- Stiffens the floor plate of an indoor delivery cart across its width, near two suspension pivots.
- Datum: underside of the 6 mm steel floor plate, on the cart's centreline.
- It crosses two lengthwise steel ribs, 6 mm thick and 35 mm deep, at 90 mm each side. Each has a slot 4.3 mm wide, open at the bottom, that starts 15 mm below the plate.
- The pivot brackets begin 110.6 mm each side of the centreline, at the same place along the cart.
- Nothing may hang more than 35 mm below the plate.
- Load: up to 650 N upward at each pivot, 131 mm from the centreline.
- The floor frame is welded. 300 a year.

The slots in the lengthwise ribs set a 4 mm sheet, so this is a flat laser-cut rib in S235, which welds to the plate and to both ribs.

Two slots, 6.3 mm wide and 15.3 mm deep, open at the top. The rib goes in from below and half-laps with its neighbours, which holds it square for welding without a jig. At 204 mm long it ends 8.6 mm short of the brackets.

It is 30 mm deep. Each pivot's 650 N acts 41 mm outside the lengthwise rib, which makes 27 N m. The weakest section is the 14.7 mm left under each slot. Taken alone it sees about 185 N/mm², below the steel's 235, and the welded floor plate above it takes part of that. The ends step up to 12 mm high.

CAD program (CadQuery, mm):

```python
"""Short rib, between the pivot brackets. x runs across the cart from its centreline, y up from the floor plate's underside."""

import cadquery as cq

SIDES = (-1, 1)  # left, right
PLATE = 4
HEAVY = 6
LONG_RIB_Y = 90
CROSS_RIB_H = 30
RIB_END_H = 12
RIB_LAP = 15
SHORT_RIB_L = 204
SLOT_PLAY = 0.3


def rib_outline(length, height, full):
    """A rib that hangs from y = 0, deepest over the middle length full."""
    return cq.Workplane("XY").polyline([(-length / 2, 0), (-length / 2, -RIB_END_H), (-full / 2, -height), (full / 2, -height), (length / 2, -RIB_END_H), (length / 2, 0)]).close()


length = SHORT_RIB_L
full = 2 * LONG_RIB_Y + 18

slots = (
    cq.Workplane("XY")
    .pushPoints([(s * LONG_RIB_Y, 0) for s in SIDES])
    .rect(HEAVY + SLOT_PLAY, 2 * (RIB_LAP + SLOT_PLAY))
    .extrude(PLATE, both=True)
)

rib = rib_outline(length, CROSS_RIB_H, full).extrude(PLATE / 2, both=True).cut(slots)

result = rib
```
